The base carries the eight pins of a plug-in relay and closes its housing at the rear. Distances run forward from the socket face.

- Socket: IEC 60067 octal. Pins at 45 degrees on a 17.45 mm circle; spigot 8 x 14 to 15 mm, with a 2.2 x 1.2 mm key between pins 1 and 8.
- Pins: 2.38 mm tube with 3.4 mm collars outside and 3.3 mm flares inside. Keep 3 mm of air between them.
- Contact plate: 3 mm thick, rear face at 11.5 mm. It arrives carrying a 23.4 mm wide coil, which fixing tools must pass. Wires behind the plate reach back to 5.8 mm.
- Cover, which pulls the relay out: opening 30.0 x 33.9 mm; a 7.7 x 3.2 mm window in the middle of each long side, rear edge at 5.5 mm.
- Plastics V-0; -40 to +70 C.
- 500,000 a year.

The pins set the insulation. Neighbours stand 6.68 mm apart, so 6.68 - 3.4 = 3.28 mm of air remains between collars. Ribs 1 mm wide stand between the pins on both faces and lengthen the path over the surface. The outer ones are 1.8 mm high and sit on the socket together with a 29.3 mm ring.

The part is injection moulded in PBT-GF30 V0. The mould parts at the catch faces of the two cover lugs, so they need no slides. The spigot is 14 mm long and cored to a 1.5 mm wall like the tray's sides, because a solid 8 mm post would sink and warp. Its key stops 1 mm short of the tip, so the round end enters first.

Two studs, hot staked, hold the contact plate. They are moulded straight, because heads of 4.2 x 2.4 mm would not pass the plate's 3.1 x 1.3 mm slots. Each is 5.15 mm long: 3 mm for the plate, and 0.8 x 8.84 / 3.29 = 2.15 mm to melt down into a head 0.8 mm high. They are oblong, 3 x 1.2 mm, so their heads begin 12.2 mm from the axis and the punch passes the coil, which reaches 11.7 mm.

The part in CadQuery (millimetres):

```python
"""Base as moulded, with its studs still straight. y runs rearward along the relay's axis; the socket face is at y = 51.8."""

from math import cos, radians, sin
import cadquery as cq

DRAFT = 0.5
PLAY = 0.1  # of what fits into a moulding
STUD_MELT = 2.15  # length that melts down into a head of 4.2 x 2.4 x 0.8
LENGTH = 50
CATCH_Y = 46.3
CATCH_W = 7.7
CATCH_H = 0.65
BASE_W, BASE_H, BASE_WALL = 29.8, 33.7, 1.5
SEAM_Y, FLOOR_Y, SEAT_Y = 40.3, 48.2, 51.8
RING_D, RIB = 29.3, 1
PIN_CIRCLE = 17.45
PIN_D = 2.38
FLARE_SEAT = 0.35
SPIGOT_D, SPIGOT_L, KEY_W, KEY_H, GATE_D = 8, 14, 2.2, 1.2, 1.2
PINS = [(PIN_CIRCLE / 2 * sin(radians(22.5 + 45 * i)), -PIN_CIRCLE / 2 * cos(radians(22.5 + 45 * i))) for i in range(8)]
DECK_Y = 37.3
DECK_STUDS, DECK_STUD_W, DECK_STUD_L = [(13.4, -2), (-13.4, -2)], 1.2, 3  # the staking punch passes the coil


def symmetric(half):
    """Points on the +x side, followed by their mirror images."""
    return half + [(-x, *rest) for x, *rest in reversed(half)]


def across(y):
    """The plane square to the relay's axis at y; it looks forward, away from the socket."""
    return cq.Workplane("XZ", origin=(0, y, 0))


def rounded(width, height, radius):
    return cq.Sketch().rect(width, height).vertices().fillet(radius).reset()


def deck_studs(y, grow=0):
    return across(y).pushPoints(DECK_STUDS).slot2D(DECK_STUD_L + grow, DECK_STUD_W + grow, 90)


def ribs(y, length, height):
    """Four bars that cross on the axis."""
    star = across(y).rect(length, RIB).extrude(height)
    for angle in (45, 90, 135):
        star = star.union(across(y).transformed(rotate=(0, 0, angle)).rect(length, RIB).extrude(height))
    return star


tip, lug_y = SEAT_Y + SPIGOT_L, CATCH_Y - PLAY

parting = cq.Sketch().rect(BASE_W, BASE_H).vertices().chamfer(0.3).reset()
base = across(lug_y).placeSketch(parting).extrude(lug_y - SEAM_Y, taper=DRAFT)
base = base.union(across(lug_y).placeSketch(parting).extrude(lug_y - LENGTH, taper=DRAFT))

lugs = symmetric([(BASE_W / 2 - 0.1, lug_y - 2.9), (BASE_W / 2 + CATCH_H, lug_y - 0.6), (BASE_W / 2 + CATCH_H, lug_y)])
base = base.union(cq.Workplane("XY").polyline(lugs).close().extrude(CATCH_W / 2 - 0.2, both=True))

# room for the wires behind the contact plate
room = (
    across(SEAM_Y)
    .placeSketch(rounded(BASE_W - 2 * BASE_WALL, BASE_H - 2 * BASE_WALL, 0.8))
    .extrude(SEAM_Y - FLOOR_Y, taper=DRAFT)
    .faces(">Y").edges().fillet(0.5)
)
base = base.cut(room)

base = base.union(deck_studs(FLOOR_Y, 0.6).extrude(FLOOR_Y - SEAM_Y, taper=DRAFT))
base = base.union(deck_studs(SEAM_Y).extrude(SEAM_Y - DECK_Y + STUD_MELT))

# ring that sits on the socket, and ribs between the pins
ring = (
    across(LENGTH)
    .circle(RING_D / 2)
    .circle(RING_D / 2 - RIB)
    .extrude(LENGTH - SEAT_Y)
    .faces(">Y").edges(cq.selectors.RadiusNthSelector(-1)).fillet(0.3)
)
base = base.union(ring).union(ribs(LENGTH, RING_D - RIB, LENGTH - SEAT_Y))

# creepage ribs inside
base = base.union(ribs(FLOOR_Y, PIN_CIRCLE + 4, 1.2))

# spigot, keyed between pins 1 and 8
spigot = (
    across(LENGTH)
    .circle(SPIGOT_D / 2)
    .extrude(LENGTH - tip, taper=DRAFT)
    .faces(">Y").edges().fillet(0.6)
)
key_l = SPIGOT_D / 2 + KEY_H
key = (
    across(LENGTH)
    .placeSketch(rounded(KEY_W, key_l, 0.8).moved(cq.Location((0, -key_l / 2, 0))))
    .extrude(LENGTH - tip + 1, taper=DRAFT)
)
base = base.union(spigot).union(key)
base = base.cut(across(FLOOR_Y - 1.2).circle(SPIGOT_D / 2 - BASE_WALL).extrude(FLOOR_Y - tip + 1, taper=DRAFT))

# dimple round the gate
dimple = (
    cq.Sketch()
    .polygon([(GATE_D / 2, tip), (1.9, tip), (1.2, tip - 0.6), (GATE_D / 2, tip - 0.6), (GATE_D / 2, tip)])
    .vertices(cq.selectors.NearestToPointSelector((1.2, tip - 0.6, 0)))
    .fillet(0.8)
    .reset()
)
base = base.cut(cq.Workplane("XY").placeSketch(dimple).revolve(360, (0, 0, 0), (0, 1, 0)))

base = (
    base.copyWorkplane(across(FLOOR_Y))
    .pushPoints(PINS)
    .cskHole(PIN_D + PLAY, PIN_D + 2 * FLARE_SEAT, 90, LENGTH - FLOOR_Y)
)

result = base
```
